This is the outer tube of a washed-down air cylinder. It holds the front head, liner and rear cap together and encloses an air path. Distances run from the front face.

- Head, loaded from the rear and flush in front: 39.3 mm across to 2 mm, then 41.45 mm to 8.5 mm. Its O-ring, 1.5 mm cord on a 39.1 mm root, sits at 5 mm. A 42 mm flange follows at 13.5 mm.
- Liner: 42 mm outside, from 15 to 111.5 mm. Air passes round it and needs at least 12.6 mm².
- Cap: M43 x 0.75 male thread from 113.5 to 119 mm; O-ring, same cord, on a 40.8 mm root at 120 mm; 45 mm flange face at 122.5 mm. The cap must seat on the liner.
- Clamp 4.7 kN; stop blows of 3.3 kN push the head forwards; proof pressure 15 bar.
- Smooth outside, flush with the cap. Reed switches outside must sense a magnet inside.
- 2,000 a year.

The head may not move forwards and no side joint is wanted there, so the tube keeps a ledge of its own: 39.5 mm across and 2 mm long. Everything else is bored from the rear in one chucking. Drawn 304 resists washing and lets the magnet's field through.

Each O-ring wants a fifth of squeeze, or 1.2 mm of groove depth. That sets a 41.5 mm neck for the head and a 43.2 mm bore for the cap. I carry 43.2 mm along the liner too, which leaves 80 mm² for air. With the outside at 45 mm, the wall is 0.9 mm, and proof pressure stresses it to 1.5 x 21.6 / 0.9 = 36 MPa.

The thread's core of about 42.2 mm lets the 42 mm flange and liner through. Cones at 20° lead the O-rings into the neck and the rear mouth, and a similar ramp runs up to the thread. The tube ends at 122.3 mm, 0.2 mm short of the cap's flange, so that the cap bears on the liner.

CAD program (CadQuery, mm):

```python
"""Barrel. Bored from the rear: seal bore, thread, air gap, and the neck and ledge that hold the head"""

import math
import cadquery as cq

BODY_D = 45
BODY_L = 135
CAP_L = 12.5
CAP_AT = BODY_L - CAP_L
SEAM_GAP, SEAM_CHAMFER = 0.2, 0.1  # the cap stops just short of the barrel's end; it seats on the liner
BARREL_L = CAP_AT - SEAM_GAP
FRONT_CHAMFER = 0.3
BARREL_BORE = 43.2  # leaves an air gap of 80 mm2 round the liner
LEDGE_D, LEDGE_L = 39.5, 2  # keeps the head in the barrel
SEAT_CHAMFER = 0.15  # where head and ledge meet
NECK_D, NECK_END = 41.5, 7.5  # where the head seals; its ring passes the barrel's thread untouched
LEAD_ANGLE, LEAD = 20, 0.7  # lead-ins that seals pass, and what they add to the diameter
GLAND_W = 2
END_THREAD = 43
CAP_RING_AT = 2.5
END_THREAD_FROM, END_THREAD_TO = CAP_RING_AT + GLAND_W / 2, 9


def turned(outline):
    """Revolves an outline of (diameter, z) corners about the z axis."""
    return (
        cq.Workplane("XZ")
        .polyline([(d / 2, z) for d, z in outline])
        .close()
        .revolve(360, (0, 0, 0), (0, 1, 0))
    )


def lead_in(large, small):
    """Length of the cone that leads a seal from one diameter to the other."""
    return (large - small) / 2 / math.tan(math.radians(LEAD_ANGLE))


thread_from, thread_to = CAP_AT - END_THREAD_FROM, CAP_AT - END_THREAD_TO
bore = turned([
    (0, 0), (LEDGE_D, 0), (LEDGE_D, LEDGE_L - SEAT_CHAMFER), (LEDGE_D + 2 * SEAT_CHAMFER, LEDGE_L),
    (NECK_D, LEDGE_L), (NECK_D, NECK_END), (BARREL_BORE, NECK_END + lead_in(BARREL_BORE, NECK_D)),
    (BARREL_BORE, thread_to - lead_in(BARREL_BORE, END_THREAD)), (END_THREAD, thread_to),
    (END_THREAD, thread_from), (BARREL_BORE, thread_from),
    (BARREL_BORE, BARREL_L - lead_in(LEAD, 0)), (BARREL_BORE + LEAD, BARREL_L), (0, BARREL_L),
])
barrel = (
    cq.Workplane("XY")
    .circle(BODY_D / 2)
    .extrude(BARREL_L)
    .faces("<Z").edges().chamfer(FRONT_CHAMFER)
    .faces(">Z").edges().chamfer(SEAM_CHAMFER)
    .cut(bore)
)

result = barrel
```
